Design the hinge pin for a folding drone's rear arm. Heights are from the underside of the arm's knuckle, on the hinge axis. The knuckle has a 5 mm reamed bore, 18 mm long, and an M3 set screw that comes in radially at 3.2 mm; the pin turns with it. The fork's lower lug, from −5.8 to −2.1, has a 10 mm bore through which the pin is put in from below, and its upper lug holds a 5.02 mm polymer bush from 18.6 to 22.6. At the top a thumb piece with a 2 mm deep socket starts at 26 and is held by an M3 screw; a spring pushes it up with 12 N, and the pin must pass that lift to the arm. Pressed, pin and arm slide down 2.1 mm together. The proof load is 20 N upward on the arm, 186 mm from the axis. It works in rain, unlubricated; 600 a year.

The spring's lift has to reach the arm without relying on the set screw. So the pin has a shoulder: 9.96 mm in diameter below the knuckle, 4.98 mm from there up. The shoulder bears on the knuckle's underside, and the thick end is also the journal in the lower lug.

It is turned from stainless steel 303, which cuts well and resists rain, and then passivated.

The proof load gives 20 × 186 / 24.3 = 153 N at each lug. At the shoulder that bends the thin part with 153 N × 3.95 mm = 0.6 N·m, or about 50 MPa. The weakest section is at the set screw's dimple, 3.2 mm higher, where about 7.5 of the 12.1 mm³ of section modulus are left. Even if the knuckle took nothing on the way, 153 N × 7.15 mm = 1.1 N·m would give about 146 MPa there. The steel yields at 190 MPa or more, so it holds.

The pin is 33.8 mm long and ends 28 mm above the shoulder, at the bottom of the thumb piece's socket. An M3 thread, 6 mm deep, takes that piece's screw. A drilled dimple at 3.2 mm gives the set screw's tip a positive seat, so the pin can neither turn nor slide in the arm. Both ends are chamfered by 0.3 mm, and the upper chamfer leads the pin into knuckle and bush. The edge that enters the lower lug from below is the shoulder's outer one: left sharp, with only 0.04 mm of play, it could shave the bore. So it has a 0.3 mm chamfer too, which leaves a ring 2.2 mm wide to bear on the knuckle.

The model, in FreeCAD:

```python
"""Rear pin."""

import FreeCAD as App
import Part
from FreeCAD import Vector

SEAM = 0.3
PIN_D = 5
REAR_Z = 63
REAR_KNUCKLE = 18
REAR_EARS = (REAR_Z - REAR_KNUCKLE / 2, REAR_Z + REAR_KNUCKLE / 2)
DROP, JOURNAL_R = 2.1, 4.98
TOOTH_GAP = 0.6
LUG_GAP = (REAR_EARS[0] - DROP, REAR_EARS[1] + TOOTH_GAP)
LUG_Z = (LUG_GAP[0] - 3.7, LUG_GAP[1] + 5)
GRUB_Z = REAR_Z - 5.8
DIMPLE_R = 1.7
THUMB_Z = LUG_Z[1] + DROP + SEAM
THUMB_SOCKET = 2
PIN_R = PIN_D / 2 - 0.01
REAR_GRIP = THUMB_Z + THUMB_SOCKET - REAR_EARS[0]
JOURNAL_L = REAR_EARS[0] - LUG_Z[0]
PIN_THREAD, PIN_DRILL = 6, 7.5
REAR_PIN = [(0, -JOURNAL_L), (JOURNAL_R - 0.3, -JOURNAL_L), (JOURNAL_R, 0.3 - JOURNAL_L), (JOURNAL_R, -0.3), (JOURNAL_R - 0.3, 0), (PIN_R, 0), (PIN_R, REAR_GRIP - 0.3), (PIN_R - 0.3, REAR_GRIP), (0, REAR_GRIP)]  # the shoulder's chamfer leads it into the lower lug
X = Vector(1, 0, 0)
Z = Vector(0, 0, 1)


def turned(profile):
    """Radii and heights, revolved about z."""
    points = [Vector(r, 0, z) for r, z in profile]
    face = Part.Face(Part.makePolygon(points + points[:1]))
    return face.revolve(Vector(0, 0, 0), Z, 360)


p = turned(REAR_PIN)
top = Vector(0, 0, REAR_GRIP)
p = p.cut(Part.makeCylinder(3 / 2, PIN_THREAD, top, -Z))
p = p.cut(Part.makeCylinder(2.5 / 2, PIN_DRILL, top, -Z))

# the set screw's tip sits in this
dimple = Vector(DIMPLE_R, 0, GRUB_Z - REAR_EARS[0])
p = p.cut(Part.makeCylinder(1.55, 2, dimple, X))
p = p.cut(Part.makeCone(0, 1.55, 0.93, dimple - X * 0.93, X))

result = p.removeSplitter()
Part.show(result)
```
